Posts are needed, in pairs, to hold a motor-driven valve clear of the hub that carries it. The gap between the hub's flat face and the valve's bracket is 39 mm, and the two posts stand 30 mm apart.

The hub has M5 threads, 10 mm deep, square to its face. The bracket is 6 mm thick with 5.5 mm holes and is fixed from its far side, where a key can reach. The valve unit weighs 1.6 kg. Its axis lies 33 mm beyond the posts' outer ends, so its weight acts up to 72 mm from the hub. The whole head travels up and down at 50 mm/s and must not rock. It also has to stay light. Two pairs per machine make 160 posts a year.

At the hub the weight gives about 16 N x 72 mm = 1.2 N m, shared by two posts. Strength is no issue; what counts is a broad, square footing that doesn't rock.

The post is a 16 mm round in 6061, turned from bar, with two flats milled at mid-length. It is 39 mm long, with both ends faced square. Sixteen millimetres gives the M5 joint a wide ring to pull against and still leaves 14 mm between the posts. A thinner post would carry the weight but would stand on a smaller foot. In steel it would weigh almost three times as much.

Each end has an M5 thread 11 mm deep. One takes a stud into the hub, the other a screw through the bracket. Both ends are the same, so it cannot be fitted the wrong way round. The 0.4 mm chamfers keep burrs off the outer rims. At a bare thread mouth, a burr left by the tap would tilt the post on its footing, so both are countersunk to 5.5 mm.

A plain round would have nothing for a spanner to hold. Fingers can't pull it properly tight on its stud, and it might turn loose when the bracket's screw is undone, so the footing could rock. The two flats are 13 mm across and 8 mm long, for a 13 mm spanner. They begin 15.5 mm from each end, and the drilled holes stop at 14.2 mm, so the metal between the flats is solid. The ends stay alike.

The model, in build123d:

```python
"""Standoff."""

from math import radians, tan
from typing import NamedTuple
from build123d import *

Z = Vector(0, 0, 1)
PITCH = {2: 0.4, 2.5: 0.45, 3: 0.5, 3.5: 25.4 / 40, 4: 0.7, 5: 0.8, 8: 1, 12: 1, 20: 1}  # 3.5 is 6-40 UNF; M8, M12 and M20 are fine threads
LEAD_IN = 0.4  # chamfer of the outer rim at each end
DRILL_POINT = 140


class Holes(NamedTuple):
    """Like holes: their mouths, the way in, and what finishes them (drill, flat, tap or ream)."""
    at: list
    way: Vector
    d: float
    depth: float
    kind: str = "drill"
    through: bool = False
    cbore: tuple = None
    csink: float = None
    floor: float = None  # depth of a tapped hole's flat floor

    @property
    def flat(self):
        return self.kind == "flat" or bool(self.floor)

    @property
    def drill_d(self):
        return self.d - {"tap": PITCH.get(self.d), "ream": 0.2}.get(self.kind, 0)

    @property
    def drill_depth(self):
        return self.floor or self.depth + (0 if self.through else {"tap": 3 * PITCH.get(self.d, 0), "ream": 1}.get(self.kind, 0))


POST_D = 16
POST_L = 39
MOUTH_D = 5.5  # countersink of each thread
FLATS_W, FLATS_L = 13, 8  # spanner flats: across them, and along the post


def outline(corners):
    """A sketch from corners, rounded where they have a radius."""
    with BuildSketch(mode=Mode.PRIVATE) as sketch:
        Polygon(*[c[:2] for c in corners], align=None)
        for x, y, r in [c for c in corners if len(c) > 2]:
            fillet(sketch.vertices().sort_by_distance((x, y, 0))[0], r)
    return sketch.sketch


def round_z(d, z0, z1, at=((0, 0),), mode=Mode.ADD):
    with Locations(*[(x, y, (z0 + z1) / 2) for x, y in at]):
        Cylinder(d / 2, abs(z1 - z0), mode=mode)


def turned(profile, mode=Mode.ADD):
    """Revolves (diameter, z) corners about z."""
    revolve(Plane.XZ * outline([(d / 2, z) for d, z in profile]), Axis.Z, mode=mode)


def drill(sets):
    for h in sets:
        mouth = [(h.cbore[0], 0), h.cbore, (h.d, h.cbore[1])] if h.cbore else [(h.csink, 0), (h.d, (h.csink - h.d) / 2)] if h.csink else [(h.d, 0)]
        pilot = [(h.drill_d, h.depth), (h.drill_d, h.drill_depth)] if h.drill_depth > h.depth else []
        tip = 0 if h.through or h.flat else h.drill_d / 2 / tan(radians(DRILL_POINT / 2))
        with BuildPart(mode=Mode.PRIVATE) as hole:
            turned([(0, 0), *mouth, (h.d, h.depth), *pilot, (0, h.drill_depth + tip)])
        with Locations(*[Plane(p, z_dir=h.way).location for p in h.at]):
            add(hole.part, mode=Mode.SUBTRACT)


POST_HOLES = [Holes([(0, 0, 0)], Z, 5, 11, "tap", csink=MOUTH_D), Holes([(0, 0, POST_L)], -Z, 5, 11, "tap", csink=MOUTH_D)]

with BuildPart() as p:
    round_z(POST_D, 0, POST_L)
    chamfer(p.edges().filter_by(GeomType.CIRCLE), LEAD_IN)
    with Locations(*[(s * POST_D, 0, POST_L / 2) for s in (-1, 1)]):  # spanner flats
        Box(2 * POST_D - FLATS_W, POST_D, FLATS_L, mode=Mode.SUBTRACT)
    drill(POST_HOLES)

result = p.part
```
